This part holds a patient's thigh in a powered leg exoskeleton and passes on up to 650 N, forward or back. Measure from the thigh's axis, with angles from the outer side toward the back. An aluminium bow, 30 mm high, carries the part: its inner face has a radius of 105 mm, it thins from 13 mm at 25° to 6.3 mm at its free end at 98°, and it has an M4 thread at 55°, mid-height. Its back is an arc of 109 mm radius, centred 9 mm from the axis toward 25°. The bow's mounting pad reaches in to 101 mm from the axis, from 22 mm ahead of the side line to 29 mm behind it; its outer face is 114 mm from the axis.

A 6 mm soft liner goes inside, and 190 mm must remain across it. Two 25 mm straps close the front. The part touches clothing, is cleaned between patients and must come off the bow with one hand tool. Both legs use the same part; 60 a year.

Force comes both ways, so the shell must not only lie in the bow but also be held to it. I give it a sleeve that slips over the bow's free end and turns into place round the thigh's axis. The sleeve spans 42° to 98°, with 2.5 mm walls and 0.3 mm of play. When the straps pull the shell off the bow, its upper and lower walls carry 650 N over about 2 × 2.5 × 110 mm, or 1.2 MPa. The outer wall between them bends harder: with the load spread evenly over its span of 30.6 mm, 650 × 30.6 / 12 over 110 × 2.5² / 6 gives 14 MPa, about a third of what printed PA12 bears. One countersunk M4 screw at 55° only stops the shell from turning off again, and its head is sunk under the liner.

The shell is 4 mm thick and 112 mm high, with an inside radius of 101 mm: 95 mm for the thigh plus the liner. It runs from 25° ahead of the side line to 122° behind it, and leaves the rest open for the leg to enter. Round a thigh thinner than 190 mm the straps pull its rear edge straight forward with half of the 650 N, 41 mm to the side of the bow's end. With 4 mm all over, 325 × 41 over 112 × 4² / 6 gives 45 MPa, all that printed PA12 bears. So from 80° to its rear edge the shell is thickened outward to 6 mm, except in the 30.6 mm at mid-height that the bow and its play take: a thicker wall there would butt against the bow's end. The edge then lies 42 mm to the side, and 325 × 42 over 81.4 × 6² / 6 gives 28 MPa for the thick parts alone, under two thirds of what PA12 bears. The straps lie over these parts, so I ask their designer to make them 3 mm longer. A slot from the front edge lets it pass the bow's pad as it turns on.

A closed, curved sleeve can't be milled in one piece, so I print it in PA12. It is symmetrical about mid-height and serves either leg turned over.

The part in OpenSCAD (millimetres):

```openscad
// Thigh cuff. The origin is on the thigh's axis at mid-height, x runs to the outer side and y forward.
//
// Angles toward the back are therefore negative, except the 122 in THIGH_CUFF.

$fn = 96;
FN_LARGE = 240;  // for the radii about the thigh
eps = 0.01;

SCREW = 4;
CLEAR = 4.5;
CUFF_H = 112;
CUFF_WALL = 4;
CUFF_FRONT = 25;
THIGH_CUFF = [101, 114, 122];
r = THIGH_CUFF[0];
reach = THIGH_CUFF[1];
back = THIGH_CUFF[2];

// the cuff's bow: height, its back's radius beyond the pad, taper, and the angles of root and end
BOW_H = 30;
BOW_RISE = 4;
BOW_TAPER = 9;
BOW_ROOT = -25;
BOW_END = -98;

BOW_SLEEVE = 2.5;
BOW_PLAY = 0.3;
SLEEVE_START = -42;
BOW_SCREW = -55;
CUFF_WINDOW = -32;

// the shell's thickness from this angle to its rear edge
REAR_WALL = 6;
REAR_START = -80;

slot_h = BOW_H + 2 * BOW_PLAY;

function polar(r, angle) = [r * cos(angle), r * sin(angle)];

// The disc under the bow's outer arc; the arc is off centre, so that the bow thins toward its end.
module bow_back(more = 0) {
    translate(polar(BOW_TAPER, BOW_ROOT))
        circle(reach + BOW_RISE - BOW_TAPER + more, $fn = FN_LARGE);
}

module sleeve() {
    difference() {
        linear_extrude(slot_h + 2 * BOW_SLEEVE, center = true)
            intersection() {
                bow_back(BOW_PLAY + BOW_SLEEVE);
                polygon([
                    [0, 0],
                    for (angle = [BOW_END, (BOW_END + SLEEVE_START) / 2, SLEEVE_START])
                        polar(3 * reach, angle)
                ]);
            }
        linear_extrude(slot_h, center = true)
            bow_back(BOW_PLAY);
        cylinder(h = 130, r = r + CUFF_WALL / 2, center = true, $fn = FN_LARGE);
    }
}

// The shell's upright section, its corners rounded.
module section(wall) {
    translate([r + wall / 2, 0])
        offset(r = 1.5, $fn = 32)
            square([wall - 3, CUFF_H - 3], center = true);
}

module shell() {
    rotate([0, 0, -back]) {
        rotate_extrude(angle = back + CUFF_FRONT, $fn = FN_LARGE)
            section(CUFF_WALL);

        // the straps bend the rear edge; thicker above and below the bow, clear of its end
        rotate_extrude(angle = back + REAR_START, $fn = FN_LARGE)
            difference() {
                section(REAR_WALL);
                translate([r + REAR_WALL / 2, 0])
                    square([REAR_WALL + 2 * eps, slot_h], center = true);
                translate([r - eps, -CUFF_H / 2 - eps])
                    square([CUFF_WALL / 2 + eps, CUFF_H + 2 * eps]);
            }
    }
}

// A hole from the axis outward through the shell, countersunk from the inside.
module screw_hole() {
    rotate([0, 0, BOW_SCREW])
        rotate([0, 90, 0]) {
            cylinder(h = r + CUFF_WALL + eps, d = CLEAR);
            translate([0, 0, r - BOW_PLAY])
                cylinder(h = 0.62 * SCREW + BOW_PLAY, r1 = 1.12 * SCREW + BOW_PLAY, r2 = SCREW / 2);
        }
}

// A shell behind the limb. It lies in the bow, on to which its sleeve is turned; one screw keeps it from turning off.
difference() {
    union() {
        sleeve();
        shell();
    }

    // the way of the bow's pad
    translate([0, CUFF_WINDOW, -slot_h / 2])
        cube([reach, r - CUFF_WINDOW, slot_h]);

    screw_hole();
}
```
